The left-hand support of a furnace's fold-down door stands on the base. Positions are mm outward from the centre plane / back from the front / up from the bench.
- Door pivot: M6 screw at 15 back, 147 up, clamping a sleeve against a face 126 outward.
- The open door's arm, 141.25 to 145.25 outward, stops against an edge 13 back, about 163 up, with 750 N forward when the handle is loaded with 100 N.
- Door spring hooks in at 143.25 / 30 / 31 and pulls up with 85 N.
- Front frame: rests at 125 up, front face 65 back; M4 screws 103 outward, 136 and 148 up.
- Sill: underside 165 up; M4 screw from above at 133 outward, 15 back.
- Door switch: M3 screws at 81.3 back, 116.1 up and 103.5 back, 126.4 up, adjustable 1 mm in height.
- Base floor: 14 up; 4 mm rivets 140 outward, 70 and 108 back.
- Dry and warm; 1,000 a year.

Everything here hangs off one upright plane, so I make a single plate with tabs bent to each neighbour: laser-cut 4 mm S235, tumbled and zinc plated. The plate stands 122 to 126 mm outward.

The door stop brings the heaviest load. Its tab bends outward under the sill and is 24 mm deep. With 750 N at 17 mm from the plate, it sees 750 × 17 / 384 = 33 MPa. Where the arm passes, the tab is notched from behind, up to 13 mm from the front, and the notch begins 1 mm inside the arm. The same tab takes the sill's tapped M4 hole. Its edge is only 1 mm from the bend, which would pull a laser-cut hole out of round, so it must be drilled and tapped after bending.

A foot flange lies on the base for the rivets. A front flange rises into a 12 mm wide tongue with the spring's eye, and an inward flange lies against the frame's front face. Upright slots let the door switch be set. The stop also twists the plate behind its tab, and that remains to be tested.

The part in OpenSCAD (millimetres):

```openscad
// Left cheek.

$fn = 96;

WIDTH = 385;
// sheet gauges; each bend's inside radius is one thickness
SKIN = 1;
BASE_T = 2;
PLATE = 4;
FOOT_H = 12;
FLOOR = FOOT_H + BASE_T;
POST_W = 38;
SIDE_X = WIDTH / 2;
POST_X = SIDE_X - POST_W;
FRAME_Y = 65;
SILL_Z = 166;
LEDGE_Z = 125;  // where the front frame stands on the cheeks
CLEAR = 4.8;
RIVET_HOLE = 4.1;
DOOR_X = 146.5;
PAN_PLAY = 0.25;  // each side, so that the pan slips over the arms
ARM_X = DOOR_X - SKIN - PAN_PLAY - PLATE;
PIVOT_Y = 15;
PIVOT_Z = 147;
CHEEK_X = 122;
STOP_Y = 13;
STOP_ROOT = 26.5;
ANCHOR = [30, 31];
SPRING_X = ARM_X + PLATE / 2;
TOE_Y = 57;
TOE_Z = 134;
PIN_D = 4;
LEVER_L = 50;
LEVER_SPARE = 2;
eps = 0.01;

// Axes of the holes
ALONG_X = [0, 90, 0];
ALONG_Y = [90, 0, 0];
ALONG_Z = [0, 0, 0];

CHEEK_RIVETS = [for (y = [70, 108]) [CHEEK_X + 18, y, FOOT_H]];
FRAME_SCREWS = [for (z = [136, 148]) [CHEEK_X - 19, FRAME_Y - PLATE, z]];
SILL_SCREWS = [[CHEEK_X + 11, PIVOT_Y, SILL_Z]];  // reached with the door open
PIVOTS = [[CHEEK_X + PLATE, PIVOT_Y, PIVOT_Z]];

// The door switch's lever leans by LEVER_SPARE degrees about the pin in the door arm's toe; places are [y, z]
lever_x = 3 - LEVER_L;
lever_y = -PIN_D / 2 - 0.9;
LEVER = [
    TOE_Y - lever_x * cos(LEVER_SPARE) + lever_y * sin(LEVER_SPARE),
    TOE_Z + lever_x * sin(LEVER_SPARE) + lever_y * cos(LEVER_SPARE)
];
DOOR_SWITCH = LEVER + [-11.5, -8.2];
SWITCH_HOLES = [for (s = [-1, 1]) DOOR_SWITCH - s * [11.1, 5.15]];

outer = CHEEK_X + PLATE;
front = ANCHOR[0] - PLATE / 2;
top = 155;
end = 118;
outline = [
    [2.5, top], [2.5, 139], [front + 10, 120], [front + 10, FLOOR + 2],
    [55, FLOOR + 2], [55, 24], [end, 24], [end, 134],
    [96, 134], [96, LEDGE_Z], [55, LEDGE_Z], [55, top]
];
throat = [ARM_X - 1, STOP_Y];

function left(a, b) = [a.y - b.y, b.x - a.x] / norm(b - a);

// Sheet with one square bend to the left: a, b, c trace its outside face.
module folded(a, b, c, t = PLATE) {
    l1 = left(a, b);
    l2 = left(b, c);
    centre = b + 2 * t * (l1 + l2);
    steps = $fn / 4;
    function arc(r, i) = centre - r * (l1 * cos(90 * i / steps) + l2 * sin(90 * i / steps));
    polygon([
        a,
        for (i = [0 : steps]) arc(2 * t, i),
        c,
        c + t * l2,
        for (i = [steps : -1 : 0]) arc(t, i),
        a + t * l1
    ]);
}

// An XZ profile drawn out along y
module along_y(start, end) {
    translate([0, end, 0])
        rotate([90, 0, 0])
            linear_extrude(end - start) children();
}

// A YZ profile drawn out along x
module along_x(start, end) {
    translate([start, 0, 0])
        rotate([90, 0, 90])
            linear_extrude(end - start) children();
}

// An XY profile drawn out along z
module along_z(start, end) {
    translate([0, 0, start])
        linear_extrude(end - start) children();
}

module holes(places, axis, d, reach = 7) {
    for (p = places)
        translate(p)
            rotate(axis)
                cylinder(d = d, h = 2 * reach, center = true);
}

module cheek() {
    difference() {
        union() {
            along_x(CHEEK_X, outer) polygon(outline);

            // Sill flange
            along_y(2.5, STOP_ROOT)
                folded([DOOR_X + 2, SILL_Z - SKIN], [CHEEK_X, SILL_Z - SKIN], [CHEEK_X, 150]);

            // Floor flange
            along_y(60, end)
                folded([CHEEK_X, 30], [CHEEK_X, FLOOR], [CHEEK_X + 27, FLOOR]);

            // Spring anchor
            along_z(FLOOR + 2, ANCHOR[1] - 4)
                folded([CHEEK_X, 50], [CHEEK_X, front], [SPRING_X + 6, front]);
            translate([SPRING_X - 6, front, FLOOR + 2])
                cube([12, PLATE, ANCHOR[1] + 6 - (FLOOR + 2)]);

            // Frame flange
            along_z(129, top)
                folded([outer, 50], [outer, FRAME_Y], [CHEEK_X - 28, FRAME_Y]);
        }

        // Throat in the sill flange
        along_z(top, SILL_Z)
            hull() {
                translate(throat + [1, 1]) circle(r = 1);
                polygon([
                    [POST_X, STOP_Y],
                    [POST_X, STOP_ROOT + eps],
                    [throat.x, STOP_ROOT + eps]
                ]);
            }

        holes([[SPRING_X, ANCHOR[0], ANCHOR[1]]], ALONG_Y, 4);
        holes(PIVOTS, ALONG_X, 6.2);
        holes(SILL_SCREWS, ALONG_Z, 4);
        holes(FRAME_SCREWS, ALONG_Y, CLEAR);
        holes(CHEEK_RIVETS, ALONG_Z, RIVET_HOLE);

        // the door switch is set in these
        along_x(CHEEK_X - eps, outer + eps)
            for (p = SWITCH_HOLES)
                hull()
                    for (s = [-1, 1])
                        translate(p + [0, s * (6 - 3.6) / 2]) circle(d = 3.6);
    }
}

mirror([1, 0, 0]) cheek();
```
